Two ball bearings carry each free-running front wheel of a robotic mower on a fixed steel stub. Something has to keep their inner rings apart.

- Stub: 12 mm diameter, shoulder 30 mm long between the arm and the screw's head.
- Bearings: 12 x 28 x 8 mm, sealed. The inner rings are 17.1 mm outside, and face each other 14 mm apart.
- The wheel's hub turns round it with a 24 mm bore.
- It must touch the inner rings only.
- Side load: 107 N, when the wheel is pushed against a kerb.
- It is slid on by hand. Damp, with some grass dust. 20,000 a year.

The length is settled: 8 + 14 + 8 mm fills the 30 mm shoulder. If the sleeve were longer, the stub couldn't seat; if shorter, the bearings would drift along it. So I turn it from bar and face the second end to length in a collet.

The bore is 12.1 mm, which slides on the 12 mm stub by hand. The outside is 15.5 mm, 0.8 mm inside the edge of the inner rings all round, so it can't rub on the seals or the turning parts. That leaves a 1.7 mm wall with 74 mm² of face, and 107 N makes 1.5 MPa. Any metal would carry that; aluminium 6061 cuts quickly and doesn't rust.

CAD program (FreeCAD, mm):

```python
"""Bearing spacer."""

import FreeCAD as App
import Part
from FreeCAD import Vector

BEARING_6001 = (12, 17.1, 28, 8)
OMNI_BEARINGS = (-19, 3)


def ring(inner, outer, z0, z1):
    base = Vector(0, 0, z0)
    piece = Part.makeCylinder(outer / 2, z1 - z0, base)
    return piece.cut(Part.makeCylinder(inner / 2, z1 - z0, base))


def spacer_size():
    """Bore, outside and length of the sleeve between a front wheel's bearings."""
    return 12.1, 15.5, OMNI_BEARINGS[1] - OMNI_BEARINGS[0] - BEARING_6001[3]


inner, outer, long = spacer_size()

result = ring(inner, outer, 0, long)
Part.show(result)
```
